The weather door of an outdoor cabinet (IP24) closes on a raised collar. This part is the collar's upright on the hinge side. Positions count from the cabinet's front face (y, outward), the centreline (x) and the ground (z).

- The door's sponge seal is 19 mm wide, from x = 389 to 408. It is 12 mm thick and should be pressed to 8. The shut door's inner face lies at y = 50.
- The door's edge flange has its inner side at x = 454 and reaches back to y = 21.
- The collar's sill has its shelf top at z = 280 and a lip rising to 309. The header's shelf underside is at z = 2,165, with a lip down to 2,136. Both lips have their front at y = 42 and run across the full width.
- The corner post offers M8 threads at x = 434, z = 519, 1,212 and 1,905.
- Keep the doorway free inside x = 385.
- The door hangs elsewhere; only the seal presses on this part.
- 300 a year.

The seal needs a flat strip 42 mm in front of the cabinet, level with the lips of sill and header. A Z-section folded from 3.04 mm steel puts it there: a 34 mm flange on the post, a web standing 42 mm out, and a lip turned 26 mm inward. After the bend almost 20 mm of the lip is flat, enough for the 19 mm seal.

The web also keeps out splashes, except at its two ends, where sealant does. The door's flange laps it by 21 mm, so water has to turn round that edge before it meets the seal.

At both ends the lip is cut away over 29 mm, with 8 mm of the web. The sill's and header's lips run through there, and all faces stay in one plane. The jamb ends 0.5 mm short of either shelf.

Left open, these ends would leak. The cut has to clear the lip's bend, which begins at y = 36, so the web stops at y = 34. The backs of the sill's and header's lips lie at y = 39, which leaves a hole of 5 x 29 mm through the web at each end. A 0.5 mm slit between the lips also runs under the seal. Water could pass through both into the doorway, so when the collar is bolted up, the holes, the slits and the gaps at the shelves are filled with outdoor sealant, wiped flush with the front of the lips. It has to cure before the door is first shut, or the door's seal would stick to it.

Three 10 mm holes take the M8 bolts and leave 1 mm each way to line up the collar. The part is powder-coated all over for outdoor use.

The part in FreeCAD (millimetres):

```python
"""Jamb A."""

import math
import FreeCAD as App
import Part
from FreeCAD import Vector

SHEET = 3.04
BEND_R = 3.2
PANEL_HOLE = 10
RELIEF_DEEP = 8
DEPTH = 1778
PANEL_HALF, BOLT_X = 449, 434
MID_ROW = 1212
DOOR_FACE = 1831
SEAL_FITTED = 8
COLLAR_OUT = DOOR_FACE - SHEET - SEAL_FITTED - DEPTH
COLLAR_X, COLLAR_FOOT, COLLAR_TOP, JAMB_LIP, LIP = 415, 277, 2168, 26, 32
JAMB_ZS = (519, MID_ROW, 1905)
PZ = Vector(0, 0, 1)


def rounded_line(points, radii):
    """Edges of an open polyline with its square corners rounded."""
    edges = []
    start = points[0]
    for before, p, after, r in zip(points, points[1:], points[2:], radii):
        a = (before - p).normalize()
        b = (after - p).normalize()
        arc_start, arc_end = p + a * r, p + b * r
        middle = p + (a + b) * (r * (1 - math.sqrt(0.5)))
        edges.append(Part.LineSegment(start, arc_start).toShape())
        edges.append(Part.Arc(arc_start, middle, arc_end).toShape())
        start = arc_end
    edges.append(Part.LineSegment(start, points[-1]).toShape())
    return edges


def folded(points, t, r):
    """Section of a folded sheet with square bends. The points follow one face; the metal lies to their left."""
    ways = [(b - a).normalize() for a, b in zip(points, points[1:])]
    lefts = [Vector(-w.y, w.x, 0) for w in ways]
    back = [points[0] + lefts[0] * t]
    back += [p + (m + n) * t for p, m, n in zip(points[1:-1], lefts, lefts[1:])]
    back.append(points[-1] + lefts[-1] * t)
    outer = [a.cross(b).z > 0 for a, b in zip(ways, ways[1:])]
    face_radii = [r + t if o else r for o in outer]
    back_radii = [r if o else r + t for o in outer]

    edges = rounded_line(points, face_radii)
    edges.append(Part.LineSegment(points[-1], back[-1]).toShape())
    edges += rounded_line(back[::-1], back_radii[::-1])
    edges.append(Part.LineSegment(back[0], points[0]).toShape())
    return Part.Face(Part.Wire(edges))


low, high = COLLAR_FOOT + SHEET + 0.5, COLLAR_TOP - SHEET - 0.5
points = [
    Vector(PANEL_HALF, SHEET, low),
    Vector(COLLAR_X, SHEET, low),
    Vector(COLLAR_X, COLLAR_OUT, low),
    Vector(COLLAR_X - JAMB_LIP, COLLAR_OUT, low),
]
part = folded(points, SHEET, BEND_R).extrude(PZ * (high - low))

cutters = []
for z in (COLLAR_FOOT, COLLAR_TOP):  # the lips of sill and header run through here; sealant fills what they leave open
    corner = Vector(COLLAR_X - 2 * LIP, COLLAR_OUT - RELIEF_DEEP, z - LIP - 0.5)
    cutters.append(Part.makeBox(4 * LIP, 2 * RELIEF_DEEP, 2 * LIP + 1, corner))
for z in JAMB_ZS:
    cutters.append(Part.makeCylinder(PANEL_HOLE / 2, 40, Vector(BOLT_X, -20, z), Vector(0, 1, 0)))

result = part.cut(cutters).removeSplitter()
Part.show(result)
```
